This piece joins a robot track's carriage to the cable chain that it tows. Its datum is the carriage plate's top face, on the track's centre line. M10 threads stand in the plate 240 and 280 mm out, 35 mm to each side of the arm's middle. The chain's end lies on a level face 115 mm up, with M8 screws 480 and 590 mm out, 20 mm to each side of the middle. It pulls or weighs up to 200 N. A cable bush on the plate reaches out to 211 mm, and a side skirt ends at 318. A round panel socket with a 20 mm thread must face outwards, 60 mm up and 10 mm off the middle. Make 120 a year.

Two level faces at different heights, with an upright between them for the socket, make a Z. It is laser-cut from 8 mm S235, 130 mm wide, folded twice with a 12 mm inner radius, and painted.

The foot starts 222 mm out, clear of the cable bush. The upright's middle is at 319 mm, which leaves the M10 heads clear of the bend. The upper leg runs to 630 mm, 40 mm past the last chain screw, and its corners are rounded 6 mm, as they stick out where people walk.

The weakest section is the upright at the socket's 20.5 mm hole. With 200 N on the outer chain screws, 200 x 271/(109.5 x 8²/6) gives 46 MPa.

All fixing holes are plain clearance holes, 11 and 9 mm, so the coating needs no masking. Edges are broken 0.3 mm.

The model, in CadQuery:

```python
"""Tow arm."""

import cadquery as cq

CLEAR = {4: 4.5, 5: 5.5, 6: 6.6, 8: 9, 10: 11, 12: 13.5, 16: 17.5, 20: 22}
EDGE_BREAK = 0.3  # x 45 degrees, on the cut edges that a hand meets
SADDLE_T = 30
SADDLE_Z = 305
SADDLE_TOP = SADDLE_Z + SADDLE_T
ARM_U, ARM_W, ARM_T, ARM_R, ARM_HEEL, ARM_RISER, ARM_TOP, ARM_TIP, ARM_CORNER = -125, 130, 8, 12, 222, 319, 450, 630, 6
ARM_FOOT_HOLES = [(x, y) for x in (-35, 35) for y in (240, 280)]
ARM_CHAIN_HOLES = [(x, y) for x in (-20, 20) for y in (480, 590)]
GROOVE_U = -120
CABLE_GAP = 10
SOCKET_Z = 395
SOCKET_HOLE_D = 20.5
ARM_H = ARM_TOP - SADDLE_TOP  # to the top face
BEND_R = ARM_R + ARM_T  # outside of the bends
RISER_BACK = ARM_RISER - ARM_T / 2
RISER_FRONT = ARM_RISER + ARM_T / 2

# The section of the folded sheet
arm = (
    cq.Workplane("YZ")
    .moveTo(ARM_HEEL, 0)
    .lineTo(RISER_FRONT - BEND_R, 0)
    .tangentArcPoint((BEND_R, BEND_R))
    .lineTo(RISER_FRONT, ARM_H - BEND_R)
    .tangentArcPoint((ARM_R, ARM_R))
    .lineTo(ARM_TIP, ARM_H - ARM_T)
    .lineTo(ARM_TIP, ARM_H)
    .lineTo(RISER_BACK + BEND_R, ARM_H)
    .tangentArcPoint((-BEND_R, -BEND_R))
    .lineTo(RISER_BACK, BEND_R)
    .tangentArcPoint((-ARM_R, -ARM_R))
    .lineTo(ARM_HEEL, ARM_T)
    .close()
    .extrude(ARM_W / 2, both=True)
    .edges("|Z and >Y")
    .fillet(ARM_CORNER)
)

# Foot and chain holes, then the socket hole through the riser
arm = (
    arm.copyWorkplane(cq.Workplane("XY", origin=(0, 0, ARM_H)))
    .pushPoints(ARM_FOOT_HOLES)
    .hole(CLEAR[10])
    .pushPoints(ARM_CHAIN_HOLES)
    .hole(CLEAR[8])
    .copyWorkplane(
        cq.Workplane("XZ", origin=(GROOVE_U + CABLE_GAP / 2 - ARM_U, ARM_HEEL, SOCKET_Z - SADDLE_TOP))
    )
    .hole(SOCKET_HOLE_D)
)

# Every cut edge on both faces of the sheet, but not the bend lines or the edges through its thickness
result = (
    arm.edges("(not |X) or <Y or >Y")
    .filter(lambda edge: abs(edge.Length() - ARM_T) > 0.01)
    .chamfer(EDGE_BREAK)
)
```
